- A short finger hold on the handwheel of a dividing head, opposite the main grip.
- Wheel: iron, with a threaded M6 hole right through its 16 mm rim, 51 mm from the wheel's axis.
- The rim's flat face reaches from 43 to 58 mm from that axis. The peg must stand wholly on it.
- Two fingers need about 25 mm of length.
- Load: up to 50 N sideways, at worst at the free end.
- Wet hands, coolant and chips.
- One per head, 600 a year.

The peg is a plain pin, 12 mm thick and 26 mm long, which gives two fingers their hold. Standing 51 mm from the wheel's axis, it covers 45 to 57 mm, so its whole shoulder rests on the rim's flat face.

An M6 shank 9 mm long, 7 mm of it threaded, holds it in the 16 mm rim. The thread ends in a 4.6 mm neck, so the shoulder can pull down flat. This neck is the weakest place. With 50 N at the free end, 28 mm from the neck's foot, and no help counted from the shoulder, it sees 50 × 28 / 9.6 = 146 MPa. Free-cutting steel can carry that, so no stronger grade is needed.

It is turned and threaded from bar in one go. The edges are broken by 0.8 mm for the fingers, and chrome keeps it from rusting under wet hands.

The model, in FreeCAD:

```python
"""Peg."""

import FreeCAD as App
import Part
from FreeCAD import Vector

COARSE = {4: 0.7, 5: 0.8, 6: 1, 8: 1.25, 10: 1.5, 12: 1.75}

edge = 0.8
d, bottom = 6, -9
head_d, top = 12, 26


def rims(shape, *heights):
    """The circular edges at the given heights."""
    return [
        e
        for e in shape.Edges
        if isinstance(e.Curve, Part.Circle)
        and any(abs(e.CenterOfMass.z - z) < 1e-4 for z in heights)
    ]


# The groove in which a thread ends at the shoulder
pitch = COARSE[d]
relief_d = round(d - 1.4 * pitch, 1)
relief_z = -2 * pitch

shank = Part.makeCylinder(d / 2, relief_z - bottom, Vector(0, 0, bottom))
shank = shank.makeChamfer(edge, rims(shank, bottom))

groove = Part.makeCylinder(relief_d / 2, -relief_z, Vector(0, 0, relief_z))

head = Part.makeCylinder(head_d / 2, top)
head = head.makeChamfer(edge, rims(head, 0, top))

result = head.multiFuse([groove, shank]).removeSplitter()
Part.show(result)
```
